This cover keeps clothes and fingers off a motor drive worn beside a hip or knee. Datum: drive axis z, cover rim at z = 0, y up.

1. Clear the drive: 77 mm diameter to z 10, 73 to z 35, 54 to z 48, then a 33 × 22 mm board to z 51.
2. Clear a sensor board 50 × 19 mm, its corners rounded to 3 mm, centred at y 49.5, z 6 to 12.
3. Two latches, 15 mm wide, sit at x ±42.5, y 0, and pull up to 200 N each toward the rim. Their screws are at z 18.3 (M2.5, into the 73 mm drive housing) and z 28.8 (2.2 mm thread-forming).
4. An M16 socket, flat 7.3 mm from its axis, 19 mm nut, points up at y 66.3, z 20.
5. A 1.5 mm base closes the rim above y 22; its 2.2 mm screws at x ±31, y 33 enter the cover at z 4.
6. Hold an inline plug, 22 × 5.2 × 10.6 mm, centred at y 46, z 35.5.
7. Let motor heat out.
8. 80 a year, no moulds.

The latches set the structure. A 1.8 mm shell shouldn't carry 200 N, so behind each latch I fill the space to the drive housing with a 12 mm wide pad. The M2.5 screw passes through it and takes the pull into the metal.

Without a mould, laser-sintered PA12 suits this shape: pads, screw bosses and the plug's clip all grow inside one shell. The clip is two 1.2 mm cheeks with 0.5 mm barbs that hang from the roof.

The top wall is 4 mm thick, because the socket is pulled and turned there each time the cable is plugged in. Its D-shaped hole uses the socket's flat against turning, and a flat round boss gives the flange an even seat. The outside is round at the lower end, tapers to a flat top and domes over the motor, so that clothes slide off it. Six slots of 16 × 2 mm on each side let warm air out. They are cut only outside x ±20, which opens the walls and leaves the clip whole. Cut right across the cover, those at y 42 would thin the last 1.4 mm of the clip's lower cheek to as little as 0.25 mm. Bosses start at z 4 for the base's screws.

The model, in CadQuery:

```python
"""Pod cover."""

import math
import cadquery as cq

POD_R, POD_TOP, POD_THICK, POD_WALL = 44, 66, 55, 1.8
POD_ROWS = [(0, 43.5, 66), (15, 44, 66), (29, 43.7, 66), (36, 43, 63.5), (42, 41, 56), (47, 37, 47), (51, 30.5, 37), (53.5, 21, 25), (55, 8, 9.5)]  # z, radius of the lower end, top
VENT_X, VENT_Y, VENT_Z, VENT_LONG, VENT_WIDE = 20, (-25, -16, 15, 24, 33, 42), 22, 16, 2  # cut only outside VENT_X, clear of the plug's clip
LATCH_SEAT, LATCH_Z = 42.5, 11.8  # flats for the two latches; the levers' pivots
SOCKET_Z, SOCKET_WALL = 20, 4
POD_SEAM_Z, SEAM_WIDE, SEAM_DEEP = 12, 0.8, 0.5
MOTOR_PLUG_AT, MOTOR_PLUG_SIZE, CLIP_WIDE, CLIP_T, CLIP_BARB = (0, 46, 35.5), (11, 5.2, 10.6), 14, 1.2, 0.5
BASE_T, BASE_PAD, BASE_EDGE, BASE_BOSS = 1.5, 4, 22, 9
BASE_SCREWS = [(-31, 33), (31, 33)]
PRINT_PLAY = 0.3
CAP_OD = 77
M25_CLEAR = 2.9
HOUSING_FOOT = 10
HOUSING_OD = 73
LATCH_WIDE = 15
LATCH_HOLES = (-6.5, -17)
SOCKET_THREAD = 16
SOCKET_NUT = 19
SOCKET_FLAT = 7.3  # from the axis; it keeps the socket from turning in its hole
PILOT = {2.2: 1.7, 2.9: 2.3}  # holes for thread-forming screws in plastic
UP = (True, True, False)


def polar(radius, degrees):
    return radius * math.cos(math.radians(degrees)), radius * math.sin(math.radians(degrees))


def blend(rows, x):
    """The values of the rows at x, on smooth curves that never overshoot them."""
    def slope(k, i):
        rates = [(b[i] - a[i]) / (b[0] - a[0]) for a, b in zip(rows[max(k - 1, 0):k + 1], rows[max(k - 1, 0) + 1:k + 2])]
        return 2 * rates[0] * rates[-1] / (rates[0] + rates[-1]) if rates[0] * rates[-1] > 0 else 0

    k = min(max(sum(row[0] <= x for row in rows) - 1, 0), len(rows) - 2)
    a, b = rows[k], rows[k + 1]
    h = b[0] - a[0]
    t = (x - a[0]) / h
    return [(1 + 2 * t) * (1 - t) ** 2 * a[i] + t * (1 - t) ** 2 * h * slope(k, i) + t * t * (3 - 2 * t) * b[i] + t * t * (t - 1) * h * slope(k + 1, i)
            for i in range(1, len(a))]


def tangent_angle(centre, big, small):
    """Direction of the normal of the line that touches a circle of radius big at the origin and, clockwise of centre, a small one there."""
    return math.degrees(math.atan2(centre[1], centre[0]) - math.acos((big - small) / math.hypot(*centre)))


def pod_outline(radius, top, z=0):
    """Round at the lower end, tapering to a flat top with round corners."""
    corner, centre = radius / 2, (radius / 4, top - radius / 2)
    side = tangent_angle(centre, radius, corner)
    half = [polar(radius, side)]
    for angle in (side, (side + 90) / 2, 90):  # start, middle and end of the corner
        x, y = polar(corner, angle)
        half.append((centre[0] + x, centre[1] + y))
    other = [(-x, y) for x, y in half]
    return (
        cq.Workplane("XY", origin=(0, 0, z))
        .moveTo(*other[0])
        .threePointArc((0, -radius), half[0])
        .lineTo(*half[1])
        .threePointArc(half[2], half[3])
        .lineTo(*other[3])
        .threePointArc(other[2], other[1])
        .close()
    )


def pod_loft(wall):
    """The cover's outside, or the room behind a wall, through evenly spaced outlines."""
    run, rows = 0, []
    for before, row in zip([POD_ROWS[0], *POD_ROWS], POD_ROWS):
        run += math.dist(before, row)
        rows.append((run, *row))
    even = [blend(rows, run * k / 14) for k in range(15)]
    outlines = [pod_outline(r * (1 - wall / POD_R), top * (1 - wall / POD_TOP), z * (1 - wall / POD_THICK)) for z, r, top in even]
    return cq.Workplane(obj=cq.Solid.makeLoft([outline.val() for outline in outlines]))


POD_LATCHES = [cq.Plane((way * LATCH_SEAT, 0, LATCH_Z), xDir=(0, 0, -1), normal=(way, 0, 0)) for way in (1, -1)]
POD_SOCKET = cq.Plane((0, POD_TOP + 0.3, SOCKET_Z), xDir=(1, 0, 0), normal=(0, 1, 0))


def make_socket_hole(deep):
    flat = (
        cq.Workplane(POD_SOCKET)
        .moveTo(SOCKET_FLAT + PRINT_PLAY / 2 - SOCKET_THREAD, 0)
        .rect(2 * SOCKET_THREAD, 2 * SOCKET_THREAD)
        .extrude(-deep)
    )
    return cq.Workplane(POD_SOCKET).circle((SOCKET_THREAD + PRINT_PLAY) / 2).extrude(-deep).intersect(flat)


def make_plug_clip():
    """Two barbed cheeks that hang from the cover's roof and hold the motor's plug and socket."""
    y, z = [(size + PRINT_PLAY) / 2 for size in MOTOR_PLUG_SIZE[1:]]
    half = [(y + CLIP_T, 4 * z), (y + CLIP_T, -z - 1.5), (y, -z - 1.5), (y - CLIP_BARB, -z), (y, -z), (y, z)]
    return (
        cq.Workplane("YZ")
        .polyline([*half[::-1], *[(-u, v) for u, v in half]])
        .close()
        .extrude(CLIP_WIDE / 2, both=True)
    )


span = 2 * POD_TOP

# a shallow groove round the outside, for looks; the cover is one piece
radius, top = blend(POD_ROWS, POD_SEAM_Z)
seam = (
    cq.Workplane("XY", origin=(0, 0, POD_SEAM_Z))
    .circle(span)
    .extrude(SEAM_WIDE / 2, both=True)
    .cut(pod_outline(radius - SEAM_DEEP, top - SEAM_DEEP, POD_SEAM_Z).extrude(SEAM_WIDE, both=True))
)

# pads behind the latches, which bear on the gear housing, and a rim round the bearing cap
pads = (
    cq.Workplane("XY")
    .box(span, LATCH_WIDE - 3, LATCH_Z - LATCH_HOLES[1] + 4, centered=UP)
    .union(
        cq.Workplane("XY")
        .box(span, span, BASE_T, centered=UP)
        .translate((0, BASE_EDGE - PRINT_PLAY - span / 2, 0))
    )
    .cut(cq.Workplane("XY").circle((HOUSING_OD + PRINT_PLAY) / 2).extrude(POD_THICK))
    .cut(cq.Workplane("XY").circle(CAP_OD / 2 + PRINT_PLAY).extrude(HOUSING_FOOT + 1))
)

# the thick end wall carries the socket and backs the base
end_wall = (
    cq.Workplane("XY")
    .box(span, span, span, centered=(True, False, False))
    .translate((0, POD_SOCKET.origin.y - SOCKET_WALL, BASE_T))
)

bosses = (
    cq.Workplane("XY", origin=(0, 0, BASE_PAD))
    .pushPoints([(x + math.copysign(4, x), y) for x, y in BASE_SCREWS])
    .rect(16, 8)
    .extrude(BASE_BOSS)
)

# the room inside
room = (
    pod_loft(POD_WALL)
    .intersect(cq.Workplane("XY").box(2 * (LATCH_SEAT - POD_WALL), span, span))
    .cut(pads)
    .cut(end_wall)
    .cut(bosses)
    .cut(make_plug_clip().translate(MOTOR_PLUG_AT))
)

cover = pod_loft(0).cut(seam).cut(room)

for plane in POD_LATCHES:
    cover = (
        cover
        .cut(cq.Workplane(plane).rect(2 * POD_THICK, POD_R).extrude(5))
        .cut(cq.Workplane(plane).moveTo(LATCH_HOLES[0], 0).circle(M25_CLEAR / 2).extrude(-8))
        .cut(cq.Workplane(plane).moveTo(LATCH_HOLES[1], 0).circle(PILOT[2.2] / 2).extrude(-8))
    )

cover = (
    cover
    .union(cq.Workplane(POD_SOCKET).circle(SOCKET_NUT / 2 + 1.5).extrude(-SOCKET_WALL))
    .cut(make_socket_hole(SOCKET_WALL + 1))
    .cut(
        cq.Workplane("XY", origin=(0, 0, BASE_PAD))
        .pushPoints(BASE_SCREWS)
        .circle(PILOT[2.2] / 2)
        .extrude(BASE_BOSS)
    )
)

for way in (1, -1):  # vents in each side wall
    cover = cover.cut(
        cq.Workplane("YZ")
        .workplane(offset=way * VENT_X)
        .pushPoints([(y, VENT_Z) for y in VENT_Y])
        .slot2D(VENT_LONG, VENT_WIDE, 90)
        .extrude(way * POD_R)
    )

result = cover
```
